This shell closes the underside of a pluggable optical module; 100,000 a year. Millimetres: x rearward from the cage's stop, z up from the lowest allowed level, symmetric in y but for the transmitter and the board's front edge.
- Cage: width 18.35; underside z 1.6 behind x -50.1, z 0 ahead.
- Upper shell: seam z 2.8, raised to 4.4 from x -29.6 to -25.1, with the upper shell's own face 0.15 higher behind x -52.9; level rear seats z 3.25, x -5.85 to -5.25; M1.4 threads x -65.5, y ±7.5. The seam must block radio noise.
- Optical port: opening 12.5 x 7.9, flange 11.6 x 9.7 x 1.5 behind x -59.5, both centred at z 6.5.
- Circuit board: 16.4 wide, underside z 3.8, supported only beyond y ±7.3, x -19.5 to -7.
- Release lugs: 0.4 thick, y ±7.975, x -32.5 to -30.1, down to z 2.05; they slide 2.0 forward and stop here with 42 N each.
- Springs: diameter 1.6, y ±7.7, z 5.5, x -58.9 to -49.4.
- Transmitter: y -3.1 to 7.1, from x -24.15 back, underside z 3.2, with a heat pad between it and the floor. Beside it, below y -3.2, the board runs forward to x -25.
- Fibre gasket: 5.6 wide, x -51 to -49, carried at z 5.65 in a gate through the upper shell's bulkhead, whose back is at x -48.9.
- Label: 38.2 x 12, underneath.

Thin walls and many small features at this volume point to hot-chamber zinc die casting, plated with copper and nickel so that the seam conducts. The floor is 0.8 thick, 0.65 over the label's recess.

Two hooks lap the rear seats by 0.45, so only the nose needs screws; their heads sink into notches 0.95 deep. A groove 0.6 wide and 0.45 deep runs unbroken across behind the port and along both sides to the hooks, for a conductive bead. Ramps carry it over the raised seam. Inside it a rim 1.0 thick laps the seam, stiffens the floor and forms the board's ledges at z 3.8. Over the raised seam, x -29.7 to -25, the rim stays too low to lap it or to wall the groove, and beside the lugs' slots, x -34.5 to -29.6, the groove has no outer wall. There the bead has a wall on one side only and must keep its shape until it cures.

Each lug runs in a slot 0.65 wide that ends at x -34.5, which sets the 2.0 travel. Its mouth flares by 0.5 to gather the lug as the shell closes. Only 0.4 of metal remains under the slot. At its end 42 N on 0.6 x 0.4 is about 175 MPa, close enough to zinc's yield to need a pull test.

The part in CadQuery (millimetres):

```python
"""Lower shell."""

from math import radians, tan
import cadquery as cq

HALF, BOTTOM, TOP = 18.35 / 2, 1.6, 10.1
TIP, SHOULDER, FRONT = 4.2, -29.6, -71.0
SHOULDER_LEAD, LEAD_ANGLE = 0.3, 20  # a bevel that eases the cage's latch flap onto the shell's side
NOSE_STEP = -63.6
RAMP_FOOT, RAMP_UNDER = -50.1, -52.9
WALL_END = -3.7
LIP_END, LIP_HALF, LIP_T = 2.0, 7.0, 0.65
SEAM, SEAM_HIGH, SEAM_DROP = 2.8, 4.4, (-25.1, -23.7)
HOOK_FROM, HOOK_HEEL, HOOK_TIP, HOOK_TOP, HOOK_LAND = -8.3, -6.4, -5.4, 3.7, 0.45
LABEL_X = -27.7
LABEL_L = 38.2
LABEL_W = 12.0
LABEL_RECESS = 0.15
SCREW_X = -65.5
SCREW_Y = 7.5
SCREW_NOTCH = 3.2
SCREW_SEAT = 0.95
SCREW_HOLE = 1.6
WALL = 0.8
DRAFT = 1.5
PLAY = 0.1
NOSE_ROOM, MID_ROOM, REAR_ROOM = 6.15, 7.05, 8.4  # half widths
MID_FROM = -45.8
REAR_FROM = -26.2
DAM_T = 1.0
RIM_T, RIM_HIGH, RIM_LOW, RIM_DROP = 1.0, 5.0, 3.55, SHOULDER  # the lower shell's rim laps the seam on the inside
SEAM_GAP, SEAM_RISE = 0.15, -31.0  # room for plating and scatter behind the nose; the seam climbs to the shoulder behind the arm
BEAD_W = 0.5
CHANNEL_W = 0.6
CHANNEL_DEPTH = 0.45
HOOK_CHEEK, HOOK_LAP = 0.3, 0.45  # behind its sloping cheek each hook laps a level seat, which sets the tail's height
SEAT_X, SEAT_Z = HOOK_TIP - HOOK_LAP, HOOK_TOP - HOOK_LAND
ROOF, FLOOR = TOP - WALL, BOTTOM + WALL
STRIP = 0.4
ARM_LOW = SEAM + 0.05
GROOVE_TOP = 8.95
JOGGLE, JOGGLE_FROM, JOGGLE_TO = 1.0, -36.9, -33.5
LUG_FROM = -32.5
WINDOW_TO = -46.8
FINGER_X = -49.2
SPRING_Z = 5.5
STROKE = 2.0
LUG_H = 0.8
LUG_PLAY = 0.05
ARM_PLAY_IN = 0.15
ARM_PLAY_OUT = 0.1
SLOT_LEAD_W, SLOT_LEAD_H = 0.5, 0.35  # gathers the splayed lug as the lower shell closes
SPRING_D = 1.6
SPRING_L = 9.5
SPRING_Y = 7.7
GROOVE_Y = HALF - STRIP - PLAY
POCKET_Y, SLOT_Y = HALF - STRIP - JOGGLE - ARM_PLAY_IN, HALF - JOGGLE + ARM_PLAY_OUT
SPRING_FROM, SPRING_ROOM = FINGER_X - STRIP / 2 - SPRING_L, SPRING_D / 2 + PLAY
ENTRY = NOSE_STEP - FRONT + PLAY  # the release arms go in this far ahead of their place, so their grooves reach forward too
MATE_X, AXIS_Z, PORT_W, PORT_H = -60.0, 6.5, 12.5, 7.9
FLANGE_X, FLANGE_T, FLANGE_W, FLANGE_H, SLIP = 0.5, 1.5, 11.6, 9.7, 0.15
MT_L = 8.0
KEEPER_T = 0.3
BULKHEAD_T = 2.8
GASKET_L = 2.0
GASKET_W = 5.6
GASKET_GAP = 1.7
FLANGE_SEAT = MATE_X + FLANGE_X
BULKHEAD = MATE_X + MT_L + KEEPER_T  # front of the upper shell's bulkhead, behind the port
BULKHEAD_BACK = BULKHEAD + BULKHEAD_T
GASKET_END = BULKHEAD_BACK - PLAY
CARD_Z = 3.8
CUTOUT_X = -19.8
LEDGE_FROM = -19.5
LEDGE_TO = -7.0
SIDES = (-1, 1)


def block(x0, x1, half, z0, z1, y=0, draft=0):
    """A rectangle at z0, drawn to z1 with draft."""
    plan = cq.Workplane("XY", origin=((x0 + x1) / 2, y, z0)).rect(x1 - x0, 2 * half)
    return plan.extrude(z1 - z0, taper=draft)


def across(points, half):
    """A side outline (x, z), drawn to both sides."""
    return cq.Workplane("XZ").polyline(points).close().extrude(half, both=True)


def step(gap):
    """The seam's step at the shoulder, lifted by gap."""
    return [(SEAM_RISE - gap / 2, SEAM + gap), (SHOULDER - gap / 2, SEAM_HIGH + gap),
            (SEAM_DROP[0] + gap / 2, SEAM_HIGH + gap), (SEAM_DROP[1] + gap / 2, SEAM + gap)]


def along_seam(height):
    """A strip on the floor of the gasket's groove, swept under the bulkhead and both walls from hook to hook."""
    rise, crest, brink, drop = step(-CHANNEL_DEPTH)
    low, high, front, jog = rise[1], crest[1], BULKHEAD + BEAD_W / 2, REAR_FROM - CHANNEL_W / 2
    nose, mid, rear = NOSE_ROOM + CHANNEL_W / 2, POCKET_Y - CHANNEL_W / 2, REAR_ROOM + SEAM_GAP
    side = [(front, nose, low), (MID_FROM - SEAM_GAP, nose, low), (MID_FROM + 1 - SEAM_GAP, mid, low), (rise[0], mid, low), (crest[0], mid, high),
            (jog, mid, high), (jog, rear, high), (brink[0], rear, high), (drop[0], rear, low), (HOOK_FROM - BEAD_W, rear, low)]
    path = cq.Workplane("XY").polyline([(front, 0, low), *side])
    return (
        cq.Workplane("XZ", origin=(front, 0, low + height / 2))
        .rect(CHANNEL_W, abs(height))
        .sweep(path, transition="right")
        .mirror("XZ", union=True)
    )


def room(z0, z1, draft, inset=0, front=MATE_X - 0.5, rear=TIP + 1):
    """The hollow of both shells."""
    steps = [(MID_FROM, NOSE_ROOM), (MID_FROM + 1, MID_ROOM), (REAR_FROM, MID_ROOM), (REAR_FROM, REAR_ROOM)]
    side = [(front, NOSE_ROOM - inset), *[(x + inset, y - inset) for x, y in steps], (rear, REAR_ROOM - inset)]
    points = [*[(x, -y) for x, y in side], *side[::-1]]
    plan = cq.Sketch().polygon([*points, points[0]]).vertices().fillet(0.5).reset()
    return cq.Workplane("XY", origin=(0, 0, z0)).placeSketch(plan).extrude(z1 - z0, taper=draft)


def grooves():
    """Room for the slider's arms, with the pockets for the cage's flaps."""
    plan = [(FRONT, HALF), (FRONT, GROOVE_Y), (JOGGLE_FROM - ENTRY, GROOVE_Y), (JOGGLE_TO - ENTRY, POCKET_Y), (SHOULDER, POCKET_Y),
            (SHOULDER, HALF - SHOULDER_LEAD), (SHOULDER + SHOULDER_LEAD / tan(radians(LEAD_ANGLE)), HALF)]
    return (
        cq.Workplane("XY", origin=(0, 0, SEAM))
        .polyline(plan)
        .close()
        .extrude(GROOVE_TOP - SEAM)
        .mirror("XZ", union=True)
    )


def bulkhead_back(z, gap=0):
    """A point (x, z) on the bulkhead's back, or by gap behind it."""
    return BULKHEAD_BACK + gap + (z - SEAM) * tan(radians(DRAFT)), z


def port():
    """Room for the MPO plug's sleeve of 12.4 x 7.7."""
    length = FLANGE_SEAT - FRONT + 1
    flare = 2 * length * tan(radians(1))
    return (
        cq.Workplane("YZ", origin=(FLANGE_SEAT, 0, AXIS_Z))
        .rect(PORT_W, PORT_H)
        .workplane(offset=-length)
        .rect(PORT_W + flare, PORT_H + flare)
        .loft()
    )


crest = [bulkhead_back(FLOOR, PLAY), bulkhead_back(RIM_HIGH, PLAY), (RIM_DROP - 1.5, RIM_HIGH), (RIM_DROP, RIM_LOW), (CUTOUT_X - 1, RIM_LOW),
         (CUTOUT_X - 0.5, CARD_Z), (LEDGE_TO, CARD_Z), (LEDGE_TO + 0.5, RIM_LOW), (WALL_END, RIM_LOW), (WALL_END, FLOOR)]
lug_floor = ARM_LOW - LUG_H - LUG_PLAY
slot = [(POCKET_Y, SEAM), (POCKET_Y, lug_floor), (SLOT_Y, lug_floor), (SLOT_Y, SEAM - SLOT_LEAD_H), (SLOT_Y + SLOT_LEAD_W, SEAM)]
rim = across(crest, HALF).intersect(room(FLOOR, ROOF, DRAFT, PLAY))

outline = [(FRONT, SEAM), *step(0), (HOOK_FROM, SEAM), (HOOK_FROM + 0.7, HOOK_TOP), (HOOK_TIP, HOOK_TOP), (HOOK_TIP, SEAT_Z),
           (HOOK_HEEL, BOTTOM + 0.55), (HOOK_HEEL, BOTTOM), (RAMP_FOOT, BOTTOM), (RAMP_UNDER, 0), (FRONT, 0)]
shell = (
    across(outline, HALF)
    .cut(grooves())
    .cut(port())
    .cut(room(RIM_LOW, ROOF, -DRAFT))
    .cut(block(REAR_FROM, LEDGE_FROM, REAR_ROOM, RIM_LOW, ROOF))
    .cut(block(FLANGE_SEAT, FLANGE_SEAT + FLANGE_T + SLIP, FLANGE_W / 2 + PLAY, AXIS_Z - FLANGE_H / 2 - PLAY, SEAM))
)
# The hooks' level undersides, the tail, and the lip under the card
shell = (
    shell.cut(block(SEAT_X - SEAM_GAP, HOOK_TIP, HALF - HOOK_CHEEK, BOTTOM, SEAT_Z))
    .union(block(HOOK_HEEL, WALL_END, REAR_ROOM - PLAY, BOTTOM, FLOOR))
    .union(block(WALL_END, LIP_END, LIP_HALF, BOTTOM, BOTTOM + LIP_T))
)
# The rim stiffens the shell, carries the board and rises beside the transmitter; the fibre gasket's post; the seam gasket's bed and groove
shell = (
    shell.union(rim)
    .cut(room(FLOOR, ROOF, -DRAFT, PLAY + RIM_T, BULKHEAD_BACK + RIM_T, WALL_END - DAM_T))
    .union(block(REAR_FROM + 0.5, CUTOUT_X - 0.5, RIM_T / 2 - PLAY / 2, RIM_LOW, RIM_HIGH, y=REAR_ROOM - PLAY - RIM_T / 2, draft=DRAFT))
    .union(block(GASKET_END - GASKET_L - PLAY, BULKHEAD_BACK + RIM_T / 2, GASKET_W / 2 + PLAY, SEAM, AXIS_Z - GASKET_GAP / 2, draft=DRAFT))
    .union(along_seam(-CHANNEL_DEPTH))
    .cut(along_seam(RIM_T + 2 * CHANNEL_DEPTH))
)
for s in SIDES:
    # The spring's bed, and the slot that holds the arm in and ends its stroke
    shell = shell.union(block(SPRING_FROM + 0.3, WINDOW_TO - 0.3, SPRING_D / 2, SEAM, SPRING_Z - SPRING_ROOM, y=s * SPRING_Y, draft=DRAFT))
    shell = shell.cut(
        cq.Workplane("YZ", origin=(LUG_FROM - STROKE, 0, 0))
        .polyline([(s * y, z) for y, z in slot])
        .close()
        .extrude(SHOULDER - 0.2 - LUG_FROM + STROKE)
    )
    # Screw notch
    shell = shell.cut(
        cq.Workplane("XY").center(SCREW_X, s * (SCREW_Y + 2)).slot2D(4 + SCREW_NOTCH, SCREW_NOTCH, 90).extrude(SCREW_SEAT)
    )
    shell = shell.cut(cq.Workplane("XY").center(SCREW_X, s * SCREW_Y).circle(SCREW_HOLE / 2).extrude(SEAM))

label = block(LABEL_X - LABEL_L / 2 - 0.2, LABEL_X + LABEL_L / 2 + 0.2, LABEL_W / 2 + 0.2, BOTTOM, BOTTOM + LABEL_RECESS)
shell = shell.cut(label.edges("|Z").fillet(0.8))

result = shell
```
